Two small tubes drain a pair of heaters by gravity and pass under a PP tank shelf. If they sag, liquid stays in them, so they must be held at their height here.

Measured down from the shelf's underside:
- Upper tube axis at 24 mm, lower tube axis at 44 mm, in one vertical line.
- Both are PFA, 6.35 mm outside, and fall 2% along their run. They are threaded through endwise before their end fittings are made up.
- The shelf is 12 mm thick and may be grooved up to 3 mm deep.
- Load: a few newtons from the tubes, which may carry etchant at 60 °C.
- Drips and vapour of dilute HF and HCl.

Make 40 a year.

Because the tubes are threaded endwise, closed holes will do, and they fix the height both upward and downward. The part is a plain strip of 12 mm PP, routed from sheet and welded into a 3 mm groove in the shelf.

The holes are 7 mm. A 6.35 mm tube that falls 2% through a 12 mm plate needs about 6.6 mm, so it passes without being bent level, and can still move only some tenths of a millimetre up or down.

The strip is 24 mm wide, which leaves 8.5 mm on each side of a hole. It ends 12 mm below the lower axis, again with 8.5 mm of material under the hole. With the part in the groove it is 59 mm long. No foot or gusset is needed for a load of a few newtons.

The part in FreeCAD (millimetres):

```python
"""Left drain hanger. It is drawn flat, with its height along y: the shelf's underside lies at y = 346, and the top 3 mm sit in the groove."""

import FreeCAD as App
import Part
from FreeCAD import Vector

SHEET = 12
HOUSING = 3
PUMP_YS = (454, 770)
HEATER_X, HEATER_YS, HEATER_Z = -508, (143, 293), 350
HEATER_DRAIN = (17, 0)
STREET_RISE = 14
STREET_REACH = 16
HEATER_DRAIN_Y, HEATER_DRAIN_DROPS = sum(PUMP_YS) / 2, {"A": 20, "B": 0}
DRAIN_GUIDE_W, DRAIN_GUIDE_XS = 24, {"Drain post": -450, "Left drain hanger": -10, "Right drain hanger": 320}
TANK_Z = 358
FALL = 0.02
COCK_H = 82


def block(x0, x1, y0, y1, z0, z1):
    return Part.makeBox(x1 - x0, y1 - y0, z1 - z0, Vector(x0, y0, z0))


def holes(shape, d, spots, top=SHEET, depth=None):
    """Holes from the face z = top downward, as far as z = 0 if no depth is given."""
    depth = depth or top
    return shape.cut([Part.makeCylinder(d / 2, depth, Vector(x, y, top - depth)) for x, y in spots])


def heater_drain_at(loop, x=HEATER_X + HEATER_DRAIN[0], y=HEATER_DRAIN_Y):
    """A point of a heater's drain tube, on its way back or across."""
    run = x - HEATER_X - HEATER_DRAIN[0] + y - HEATER_YS[1] - STREET_REACH - COCK_H
    return Vector(x, y, HEATER_Z - STREET_RISE - HEATER_DRAIN_DROPS[loop] - FALL * run)


name = "Left drain hanger"
root = TANK_Z - SHEET + HOUSING

zs = [round(heater_drain_at(loop, DRAIN_GUIDE_XS[name]).z, 1) for loop in "AB"]
low, high = min(root, zs[0] - SHEET), max(root, zs[1] + SHEET)
piece = block(-DRAIN_GUIDE_W / 2, DRAIN_GUIDE_W / 2, round(low), round(high), 0, SHEET)
piece = holes(piece, 7, [(0, z) for z in zs])

result = piece
Part.show(result)
```
